- Sloping rear floor of a feed wagon: feed must slide down it on to a chain floor that draws it forward.
- Datum: a line across the wagon, 62 mm above the chain floor and 90 mm ahead of the bend where that floor is turned down at the rear. The lower edge belongs there.
- Side walls: 3 mm steel, 1,000 mm apart inside, weldable.
- Rear wall: inner face 550 mm behind the datum.
- The chain turns behind the floor, about an axis 274 mm behind the datum and 150 mm below it, sweeping a radius of about 135 mm. No feed may fall there.
- A 6 mm rubber flap closes the gap under the lower edge: three M8 bolts at -400, 0 and 400 mm from the middle, 25 mm up the slope. There is no access behind for a spanner.
- Feed lies on it up to 1.06 m deep: 4.2 kPa downward at the lower edge, 1.7 kN in all.
- Acid, wet feed.
- 150 wanted each year.

At 45° feed should slide, and the sheet passes some 165 mm clear of the turning chain. From the datum to the rear wall is 550 mm, so the slope is 777 mm long and stops 0.6 mm short of the wall.

It is a flat sheet of 3 mm S235, 1,000 mm wide, welded to both side walls. At the foot, with a friction coefficient of about 0.5 between feed and steel, 4.2 kPa of feed presses square to the slope with 4.2 / (1 + 0.5) = 2.8 kPa. Taken as a strip fixed at both ends, that bends it to about 156 MPa, against a yield strength of 235 MPa. No ribs are needed, and the underside stays plain.

The flap's bolts can't have loose nuts, so the three holes are 11 mm, for blind rivet nuts set from above. The laser cuts outline and holes in one go, with no folding. The sheet is painted with the welded body; the sliding feed will wear that coat off in time, which I accept for the price of mild steel.

The model, in FreeCAD:

```python
"""Rear apron, drawn lying flat: y runs up the slope from the middle of the lower edge, and z = 0 is the underside."""

import FreeCAD as App
import Part
from FreeCAD import Vector

RIVET_NUT = {4: (6, 10), 8: (11, 16)}  # hole, length
FLAP_LAP = 50
BODY_X = 500
BODY_T = 3
LIP_BOLTS = (100, 500, 900)


def holes(shape, d, points):
    drills = [Part.makeCylinder(d / 2, BODY_T + 2, Vector(x, y, -1)) for x, y in points]
    return shape.cut(drills)


APRON_L = 777
APRON_BOLTS = [(x - LIP_BOLTS[1], FLAP_LAP / 2) for x in LIP_BOLTS]

p = Part.makeBox(2 * BODY_X, APRON_L, BODY_T, Vector(-BODY_X, 0, 0))
p = holes(p, RIVET_NUT[8][0], APRON_BOLTS)

result = p.removeSplitter()
Part.show(result)
```
